A cargo multirotor stands on four tubular legs. This part is the head of a leg, by which the landing gear is screwed to the frame above and can be taken off again.

- Above: a flat frame pad with four M4 threads, 6 mm deep, at (±21, ±21) mm from its centre.
- Below: a steel tube, 16 mm across with a 1 mm wall, welded on at the centre. It leans 23.5° from vertical, in the x direction. Its lower end is closed.
- The two legs of a frame are welded together before fitting, so their heads won't sit exactly at their nominal distance.
- Screws go in from below, past the leg.
- Load: 290 N upward in a hard landing.
- Outdoors, in salt spray.
- 120 a year.

The tube is thin steel and is welded on, so the plate is weldable steel too: S355, laser cut, 2 mm thick and painted with the finished frame. In a landing it is pressed flat against the pad, so it needs no more thickness. M4 screws 8 mm long then use the full 6 mm of thread.

The four holes are 5 mm, not the usual 4.5 mm. Each screw can shift 0.5 mm, which takes up the error between two welded legs.

The leg leans along x, and the screws stand 21 mm to either side of it. A 7 mm screw head clears the tube by 9.5 mm, so a straight key reaches it. The outline of 62 × 56 mm leaves at least 4.5 mm of metal outside the holes. A 6 mm hole in the middle lets hot air out of the closed leg during welding.

The model, in build123d:

```python
"""Leg plate."""

from functools import cache
from build123d import *

UP = (0, 0, 1)


def four(x, y, about=(0, 0)):
    """The corners of a rectangle, from its half sizes."""
    return [(about[0] + a * x, about[1] + b * y) for a, b in ((1, 1), (-1, 1), (-1, -1), (1, -1))]


PAD_L = 62
PAD_W = 56
PAD_HOLES = four(21, 21)
LEG_PLATE_T = 2
LEG_HOLE = 5


def holes(d, points, z=0.0, way=UP, depth=None):
    """Holes at (x, y) or (x, y, z), along way; right through unless a depth is given."""
    with Locations(*[Plane(p if len(p) == 3 else (*p, z), z_dir=way) for p in points]):
        Cylinder(d / 2, depth or 2000, align=(Align.CENTER, Align.CENTER, Align.MIN if depth else Align.CENTER), mode=Mode.SUBTRACT)


def panel(length, width, radius, at=(0, 0), plane=Plane.XY):
    with BuildSketch(plane) as sketch:
        with Locations(at):
            RectangleRounded(length, width, radius)
    return sketch.sketch


@cache
def make_leg_plate():
    with BuildPart() as plate:
        extrude(panel(PAD_L, PAD_W, 6), LEG_PLATE_T)
        holes(LEG_HOLE, PAD_HOLES)
        holes(6, [(0, 0)])
    return plate.part


result = make_leg_plate()
```
